Wheeled slag drawers, 1,000 mm wide and up to 400 kg full, are pushed by hand under a cutting machine, side by side every 1,300. At the far side their ends must come to rest 30 mm short of the foot bars' end faces, centred to about 5 mm. Each bar is 100 wide, lies midway between two drawers and has its end face 140 to 200 above the floor. The drawers' sides and ends are 3 mm S235, bent up from the bottom, and stand 75 to 175 high, and the end walls stop 9 short of the drawers' corners. They may arrive up to 70 off line. Design the piece on the bar's end that centres and stops both neighbours, 600 a year.

Centring and stopping happen at the same spot, so one plate does both for two drawers. It is 8 mm S235, laser-cut, welded to the bar's end and painted with the bed.

The nose that meets the drawers is 140 wide and catches one that is 70 off its line, with 10 to spare. It widens over 130 to 290, which leaves 5 beside each drawer, and stays parallel for 50.

Behind that the plate steps out to 440. The two shoulders stand 30 from the bar's face, where the drawers must rest, and each laps about 60 of an end wall. A shoulder is 30 deep and loaded about 45 from its root, so it yields at 235 x 8 x 30² / 6 / 45 = 6.3 kN. A push by hand is far less, but a full drawer that rolls in at 0.5 m/s brings 400 x 0.5² / 2 = 50 J, and the plate hardly gives. The drawer's end wall, met about 90 above its bottom, folds first, at no more than 235 x 982 x 3² / 4 / 90 = 5.8 kN over its whole width. So the shoulders hold, but such a blow dents the wall: a full drawer must be eased home.

CAD program (FreeCAD, mm):

```python
"""Drawer stop. Centres two drawers' far ends, and stops them at home with its shoulders.

x = 0 is the machine's middle, so the bar's end face is at x = -930; y = 0 is the bar's middle, and z = 0 the plate's underside, 160 above the floor.
"""

import FreeCAD as App
import Part
from FreeCAD import Vector

BED_BAY = 1300
FOOT_BAR = (420, 100, 60)
BED_FOOT_X = 980
DRAWER = (2550, 1000, 100)
DRAWER_X = 375
DRAWER_PLAY, DRAWER_LEAD_IN, DRAWER_GUIDE_T = 5, (130, 75), 8

FOOT_FACE_X, DRAWER_GAP = BED_FOOT_X - FOOT_BAR[1] / 2, (BED_BAY - DRAWER[1]) / 2 - DRAWER_PLAY


def between_drawers(half):
    """A plate that lies between two drawers; half is its outline on one side."""
    corners = [Vector(x, y, 0) for x, y in [(x, -y) for x, y in half] + half[::-1]]
    outline = Part.makePolygon(corners + corners[:1])
    return Part.Face(outline).extrude(Vector(0, 0, DRAWER_GUIDE_T))


(length, flare), home = DRAWER_LEAD_IN, DRAWER_X - DRAWER[0] / 2

result = between_drawers([(-FOOT_FACE_X, DRAWER_GAP + flare), (home, DRAWER_GAP + flare), (home, DRAWER_GAP), (home + 50, DRAWER_GAP),
                        (home + 50 + length, DRAWER_GAP - flare)])
Part.show(result)
```
